- Floor of a wheeled cabinet that carries a robot arm; it ties posts, rails and castors together and keeps the cabinet from tipping.
- Datum: the plate's middle, x along the cabinet.
- Four posts stand on it, 1,000 x 580 mm over their outer faces, with 60 mm corner radii.
- Castors with M12 stems, 40 mm long, pass up through it at (±460, ±250) into post threads 27 mm deep. The feet stand on the same axes.
- M6 screws go up into the rails at (±300, ±270) and (±480, ±120).
- A cable passes at (-447, -90) in a rubber bush made for a 20 mm hole.
- Stability: a 200 N pull at 960 mm height, while the arm leans over the front feet with 70 N·m. The rest of the cabinet weighs 48 kg.
- Indoors; up to 4,000 a year.

The pull and the arm ask 200 x 0.96 + 70 = 262 N·m about the front feet. The rest of the cabinet gives 48 x 9.81 x 0.25 = 118 N·m, so the floor must bring 144 N·m, or 59 kg.

Steel is the cheapest way to put weight this low. A plate of 1,010 x 590 mm would need 12.7 mm; I take 19.05 mm, which weighs 88 kg and raises the pull to about 270 N. The castor stems still reach 21 mm into the posts and don't bottom.

The outline stands 5 mm outside the posts, with 65 mm corners that run parallel to theirs. Outline and 20 mm cable hole are laser-cut. The 13 and 6.6 mm screw holes are narrower than the plate is thick, which a laser cuts badly, so they are drilled in a jig. Powder coating keeps off rust.

The part in build123d (millimetres):

```python
"""Floor plate."""

from build123d import *

CLEARANCE = {2.5: 2.7, 3: 3.4, 4: 4.5, 5: 5.3, 6: 6.6, 8: 8.5, 12: 13}
CAB_X = (-140, 860)
CAB_Y = (-200, 380)
CAB_L, CAB_D, CAB_MID = CAB_X[1] - CAB_X[0], CAB_Y[1] - CAB_Y[0], (sum(CAB_X) / 2, sum(CAB_Y) / 2)
FLOOR_T = 19.05
POST = 70
POST_R = 60
POST_PORT = 30
RAIL_W = 40
LEAD_HOLE_D = 20
BASE_CABLE = (-87, 0)
LONG_RAIL = CAB_L - 2 * POST
SHORT_RAIL = CAB_D - 2 * POST
POST_SCREWS = [(sx * (LONG_RAIL / 2 + POST_PORT), sy * (SHORT_RAIL / 2 + POST_PORT)) for sx, sy in ((1, 1), (-1, 1), (-1, -1), (1, -1))]
RAIL_SCREWS = [*((x, s * (CAB_D - RAIL_W) / 2, 0) for s in (-1, 1) for x in (-300, 300)),
               *((s * (CAB_L - RAIL_W) / 2, y, 90) for s in (-1, 1) for y in (-120, 120))]  # x, y, the rail's direction
CUT = Mode.SUBTRACT


def floor_outline():
    with BuildSketch() as sketch:
        RectangleRounded(CAB_L + 10, CAB_D + 10, POST_R + 5)
        with Locations(*on_worktop([BASE_CABLE])):
            Circle(LEAD_HOLE_D / 2, mode=CUT)
    return sketch.sketch


def on_worktop(points):
    """Places given from the arm's base axis, seen from the plate's middle."""
    return [(x - CAB_MID[0], y - CAB_MID[1]) for x, y in points]


with BuildPart() as part:
    with BuildSketch():
        add(floor_outline())
        with Locations(*POST_SCREWS):
            Circle(CLEARANCE[12] / 2, mode=CUT)
        with Locations(*[p[:2] for p in RAIL_SCREWS]):
            Circle(CLEARANCE[6] / 2, mode=CUT)
    extrude(amount=FLOOR_T)

result = part.part
```
